This is the soft band between a wearer's calf and the rigid shell of a leg exoskeleton. Measure down from the knee axis. The shell begins at 88 mm; its lacing dial is centred at 118 mm and its tape slots at 130 mm. Inside, the shell has a side wall, a corner of about 26 mm radius, a 56 mm flat behind the calf, then a curve of about 61 mm radius that ends at the calf's inner side. The front of the leg is open.

The band must line the shell, go on round the front and be drawn closed by the dial's lace. The calf is about 355 mm round. Some 3 kg of hardware swings with the leg, so allow 60 N. Tapes through the slots hold the band. Expect sweat and rain. 200 a year are needed.

One strip does both jobs, lining and closure, so no joint presses on the shin. It is fabric-faced foam, 5 mm thick and 80 mm wide. The facing takes the lace's pull and the stitches of the tapes; bare foam would tear at both.

Centred 130 mm below the knee, the band runs from 90 to 170 mm, so its upper edge stays just inside the shell. Pressure is low: 60 N on an 80 × 100 mm patch is under 8 kPa.

The strip is about 350 mm long. It follows the side wall, the corner and the back flat, then continues round the shin and ends about 20 mm from its start. The lace closes that gap. A plain rectangle of foam, cut flat and bent by hand, serves both legs, as the lace's loops lie alike above and below its middle.

A bare strip would give the lace nothing to hold. Two loops of 10 mm polyester tape, 1 mm thick, are therefore sewn to the outer facing, 26 mm above and below mid-height. Each stands just under 2 mm clear of the facing, for a lace of 1 mm.

The loops sit over the shin, about 60 mm short of the band's end. The lace comes round the front edge of the dial's mount, and the band's end lies 23 mm behind that edge: loops there would be drawn forward, off the leg. From the shin the lace pulls along the band, and the 60 mm or so from loops to edge is ample to close a gap of 20 mm. Each run of the lace must reach about 35 mm farther than the band's end; this is asked of the designer who fits the dial.

The part in CadQuery (millimetres):

```python
"""Calf wrap, as worn on the right leg. z = 0 is the band's mid-height, 130 mm below the knee axis; z runs up and y forward."""

import math
import cadquery as cq

HOUSING_X = 15
CALF_T = 2.5
WRAP_T = 5
CUFF_W = 80
CALF_SHELL = [(-88, 45, 27, 56, 62, 44), (-160, 45, 27, 56, 62, 44), (-222, 44, 26, 54, 61, 40), (-284, 42, 24, 50, 60, 36)]
SHELL_FRONT = 22
LOOP_W, LOOP_T, LOOP_Z = 10, 1, 26  # polyester tape for the lace: width, thickness, and height above and below the middle


def polar(r, angle, about=(0, 0)):
    return (about[0] + r * math.cos(math.radians(angle)), about[1] + r * math.sin(math.radians(angle)))


def walk(start, heading, path, aside=0):
    """Lines (two points) and arcs (three) of a path, or of its parallel to the left.
    A number in the path is a straight; (radius, angle) turns left, or right if the angle is negative."""
    at, runs = polar(aside, heading + 90, start), []
    for move in path:
        if isinstance(move, tuple):
            hand = math.copysign(1, move[1])
            r = move[0] - hand * aside
            centre = polar(r, heading + 90 * hand, at)
            runs.append([at, *(polar(r, heading - 90 * hand + move[1] * k, centre) for k in (0.5, 1))])
            heading += move[1]
        else:
            runs.append([at, polar(move, heading, at)])
        at = runs[-1][-1]
    return runs


def band(start, heading, path, t, a, b):
    """A strip t thick whose middle follows the path, from z = a to z = b."""
    left, right = walk(start, heading, path, t / 2), walk(start, heading, path, -t / 2)
    back = [run[::-1] for run in reversed(right)]
    outline = cq.Workplane("XY", origin=(0, 0, a)).moveTo(*left[0][0])
    for run in left + [[left[-1][-1], right[-1][-1]]] + back:
        outline = outline.lineTo(*run[1]) if len(run) == 2 else outline.threePointArc(*run[1:])
    return outline.close().extrude(b - a)


SHELL_X = -HOUSING_X - 0.5  # the outer face of the shell's side wall


def cuff_path(rows, wall, t):
    """The padded wrap lines the shell and goes on round the front of the leg, where the lace closes it."""
    _, depth, corner, flat, r, _ = rows[0]
    inset = (wall + t) / 2
    path = [SHELL_FRONT + depth - wall / 2 - corner, (corner - inset, -90), flat - 6, (r - 14, -160), 18, (r - 6, -74)]
    return (SHELL_X - wall - t / 2, SHELL_FRONT), -90, path


def loop_path(start, heading, moves):
    """A tape that bridges the lace, with both feet sewn to the outer facing. It sits over the shin, where the lace pulls along the band."""
    aside = (WRAP_T + LOOP_T) / 2 - 0.2  # the stitches draw the feet 0.2 into the foam
    r = moves[-1][0]
    way = [*moves[:-1], (r, -4)]  # to just inside the last bend
    turned = sum(move[1] for move in way if isinstance(move, tuple))
    foot = (r + aside, -8)
    return walk(start, heading, way, aside)[-1][-1], heading + turned, [foot, (2, 60), (2, -127), (2, 60), foot]


CALF_WRAP_PATH = cuff_path(CALF_SHELL, CALF_T, WRAP_T)
LOOP_PATH = loop_path(*CALF_WRAP_PATH)

strap = band(*CALF_WRAP_PATH, WRAP_T, -CUFF_W / 2, CUFF_W / 2)
for z in (-LOOP_Z, LOOP_Z):  # alike up and down, so that one wrap serves both legs
    strap = strap.union(band(*LOOP_PATH, LOOP_T, z - LOOP_W / 2, z + LOOP_W / 2))

result = strap
```
